Design the hub that grips a motor's plain shaft and drives a gearbox's central gear. Heights count from the motor's mounting face.

- Motor shaft: 19 h6 x 40, plain; the motor's pilot stands 3 high.
- Clamp collar: bore 24, from 5 to 19, tightened round the hub. A 3 mm screw tip at 12 enters the hub to hold the slack collar.
- Lip seal 30 x 42 x 7, from 27 to 34, slid on from the motor end.
- Ball bearing 25 x 47 x 12, from 40 to 52, with a 0.3 shim and DIN 471 circlip above it.
- Gear: 12.02 x 14 shank, its shoulder at 59.5; 4 mm cross pin at 49.5, 22 long.
- Surrounding bores: 35 to 56.5, then 21.
- No grease may reach the motor.
- 23 Nm, 42 Nm peak; 870 N thrust; 5,000 rpm short-term.
- 2,000 a year.

The hub must flex at one end and stay round at the other. Two crossed slits, 1.5 mm wide, make four fingers, 2.5 mm thick at the collar, that close on the shaft and spring open again. The slits stop at 25, which is 2 mm short of the seal.

The motor bore is blind and ends at 41.5, so a 40 mm shaft does not bottom. A solid 3 mm web separates it from the gear's socket and keeps grease out.

The 30 mm seal track also forms the shoulder under the bearing, which takes the thrust one way. A cone at its lower end leads the lip on. The slits cut through this cone and the first 3 mm of the track, so a thin sleeve must cover their edges while the seal is slid on. The cross hole lies under the bearing's inner ring, so the pin cannot work out. A 19 mm nose passes the 21 mm bore with 1 mm to spare.

42CrMo4 is turned, cross-drilled and slit. The seal track is hardened, and seats and bores are ground.

The model, in CadQuery:

```python
"""Input hub. Four fingers grip the motor shaft; a solid web keeps the grease from it."""

import cadquery as cq

EDGE = 0.5
GROUND_SLIP = 0.02
SLIP = 0.04
END_PLAY = 0.1
MOTOR_SHAFT_D, MOTOR_BORE_TOP = 19, 41.5
INPUT_BORE = 25
INPUT_W = 12
INPUT_Z = 40
HUB_D = 30
HUB_RAMP = (1.4, 3)
INPUT_TOP = INPUT_Z + INPUT_W
HUB_GROOVE_D = 23.9
HUB_CLIP_T = 1.2
SHIM_T = 0.3
HUB_CLIP_Z = INPUT_TOP + SHIM_T
HUB_GROOVE = HUB_CLIP_Z - END_PLAY, HUB_CLIP_Z + HUB_CLIP_T
HUB_Z, HUB_SLEEVE_D, HUB_NOSE_D, HUB_NOSE_Z, HUB_TOP = 5, 24, 19, 55.5, 59.5
HUB_SEAT_D = INPUT_BORE + 0.003  # the sun's fit swells it by 0.01, which leaves it within k6
SHANK_D = 12
SOCKET_DEPTH = 15
CROSS_PIN_D = 4
CROSS_PIN_Z = 49.5
SLIT_W, SLIT_TOP = 1.5, 25
COLLAR_D, COLLAR_W, CLAMP_Z = 48, 14, 12
KEEPER_CLEAR = 3.4
COLLAR_TOP = CLAMP_Z + COLLAR_W / 2

groove_under, groove_top = HUB_GROOVE
ramp_depth, ramp_length = HUB_RAMP
sleeve_r = (HUB_SLEEVE_D - SLIP) / 2
bore_r = (MOTOR_SHAFT_D + GROUND_SLIP) / 2
hub_r, seat_r, groove_r = HUB_D / 2, HUB_SEAT_D / 2, HUB_GROOVE_D / 2
nose_r, shank_r = HUB_NOSE_D / 2, SHANK_D / 2

# Half section as (radius, height): up the outside, then down through the socket, web and motor bore
profile = [
    (bore_r + EDGE, HUB_Z),
    (sleeve_r - EDGE, HUB_Z),
    (sleeve_r, HUB_Z + EDGE),
    (sleeve_r, COLLAR_TOP),
    (hub_r - ramp_depth, COLLAR_TOP),
    (hub_r, COLLAR_TOP + ramp_length),
    (hub_r, INPUT_Z),
    (seat_r, INPUT_Z),
    (seat_r, groove_under),
    (groove_r, groove_under),
    (groove_r, groove_top),
    (seat_r, groove_top),
    (seat_r, HUB_NOSE_Z - EDGE),
    (seat_r - EDGE, HUB_NOSE_Z),
    (nose_r, HUB_NOSE_Z),
    (nose_r, HUB_TOP),
    (shank_r + EDGE, HUB_TOP),
    (shank_r, HUB_TOP - EDGE),
    (shank_r, HUB_TOP - SOCKET_DEPTH),
    (0, HUB_TOP - SOCKET_DEPTH),
    (0, MOTOR_BORE_TOP),
    (bore_r, MOTOR_BORE_TOP),
    (bore_r, HUB_Z + EDGE),
]

cross_pin = cq.Workplane("YZ", origin=(0, 0, CROSS_PIN_Z)).circle(CROSS_PIN_D / 2).extrude(HUB_D, both=True)
keeper = cq.Workplane("YZ", origin=(0, 0, CLAMP_Z)).circle(KEEPER_CLEAR / 2).extrude(-HUB_SLEEVE_D)
slit_x = cq.Workplane("XY").box(COLLAR_D, SLIT_W, SLIT_TOP, centered=(True, True, False))
slit_y = cq.Workplane("XY").box(SLIT_W, COLLAR_D, SLIT_TOP, centered=(True, True, False))

hub = (
    cq.Workplane("XZ")
    .polyline(profile)
    .close()
    .revolve(360, (0, 0, 0), (0, 1, 0))
    .cut(cross_pin)
    .cut(keeper)
    .cut(slit_x.union(slit_y))
)

result = hub
```
